- Where a drone's arm leaves the hub there is a 51 mm hole round a 50 mm tube. This part covers it and fairs the arm into the hub.
- Hub boss: flat end face, 92 mm across, 354 mm from the aircraft's centre, square to the arm.
- Arm: aluminium tube with a 1.2 mm wall. It carries the rotor's lift, so it must not be drilled here, and power leads run through its bore.
- The arm is clear from the boss out to 588 mm from the centre.
- Loads: rotor wash and vibration only.
- It stays on the arm when the arm is pulled for service.
- 160 a year, four per aircraft. Rain and sunlight.

With no drilling allowed, the collar has to grip the tube from outside. Four M4 x 16 screws, 90 degrees apart, sit in brass inserts and press their flat tips on the tube. Nothing enters the bore with the leads. Once all four tips touch, each screw gets only half a turn more. At 0.7 mm pitch that springs the thin shell out by 0.35 mm, which presses each tip on the tube with a few tens of newtons: ample for a collar of some 50 g, and easy on the tube's thin wall and the inserts. Thread-locking compound keeps the screws from shaking loose.

The shape is a hollow shell of about 1.3 mm, 88 mm long. It starts with a 92 mm rim that matches the boss and encloses the hole, steps down to a barrel of 86 and then 82 mm, and tapers to the tube. The small end has a 50.3 mm bore over its last 10 mm, which centres it. The four 11 mm bosses for the inserts reach in to the same bore. Flats of 9 mm on them leave 0.5 mm under the screw heads, so that the tips bear first.

PA12 printed from powder forms hollow and bosses in one piece. It is painted against sunlight.

CAD program (FreeCAD, mm):

```python
"""Arm collar. Along z, outward from the hub boss's end face, which is z = 0 and 354 from the aircraft's centre."""

import math
import FreeCAD as App
import Part
from FreeCAD import Vector

ARM_D = 50
COLLAR_D, COLLAR_FROM, COLLAR_TO, COLLAR_SCREW_AT, COLLAR_TURN = 86, 354, 442, 408, 45
TRIM_WALL = 1.3
TRIM_SCREW_L, TRIM_HEAD_GAP = {"Collar screw": 16, "Band screw": 6, "Sleeve screw": 12}, 0.5  # in brass inserts; their flat tips bear on the tube, which is not drilled
INSERT_HOLE = {4: 5, 5: 6}


def sin(degrees):
    return math.sin(math.radians(degrees))


def cos(degrees):
    return math.cos(math.radians(degrees))


def around(radius, count, first=0):
    return [(radius * cos(first + 360 * k / count), radius * sin(first + 360 * k / count)) for k in range(count)]


def turned(profile):
    """Revolves (radius, z) points about z."""
    points = [Vector(x, 0, z) for x, z in profile]
    face = Part.Face(Part.makePolygon(points + points[:1]))
    return face.revolve(Vector(0, 0, 0), Vector(0, 0, 1), 360)


def bore(d, at, way, depth):
    return Part.makeCylinder(d / 2, depth, Vector(*at), Vector(*way))


TRIM_SCREW_R = {name: ARM_D / 2 + long for name, long in TRIM_SCREW_L.items()}  # under the head
TRIM_BOSS_R = {name: r - TRIM_HEAD_GAP for name, r in TRIM_SCREW_R.items()}

r, hole, long, screw = COLLAR_D / 2, ARM_D / 2 + 0.15, COLLAR_TO - COLLAR_FROM, COLLAR_SCREW_AT - COLLAR_FROM
part = turned([(r + 1.4, 0), (r + 3, 0), (r + 3, 10), (r, 10), (r, 26), (r - 2, 28), (r - 2, long - 16), (r - 8, long - 8), (hole + 7, long - 8), (hole + 5, long), (hole, long),
               (hole, long - 10), (r - 9, long - 10), (r - 2 - TRIM_WALL, long - 16.5), (r - 2 - TRIM_WALL, 27.5), (r - TRIM_WALL, 25.5), (r - TRIM_WALL, 8.4),
               (r + 1.4, 8.4)])
for x, y in around(1, 4, COLLAR_TURN):
    part = part.fuse(bore(11, (x * (hole - 2), y * (hole - 2), screw), (x, y, 0), r - hole + 0.5))
    part = part.cut(bore(9, (x * TRIM_BOSS_R["Collar screw"], y * TRIM_BOSS_R["Collar screw"], screw), (x, y, 0), 3))
    part = part.cut(bore(INSERT_HOLE[4], (0, 0, screw), (x, y, 0), r))
part = part.cut(Part.makeCylinder(hole, long))

result = part.removeSplitter()
Part.show(result)
```
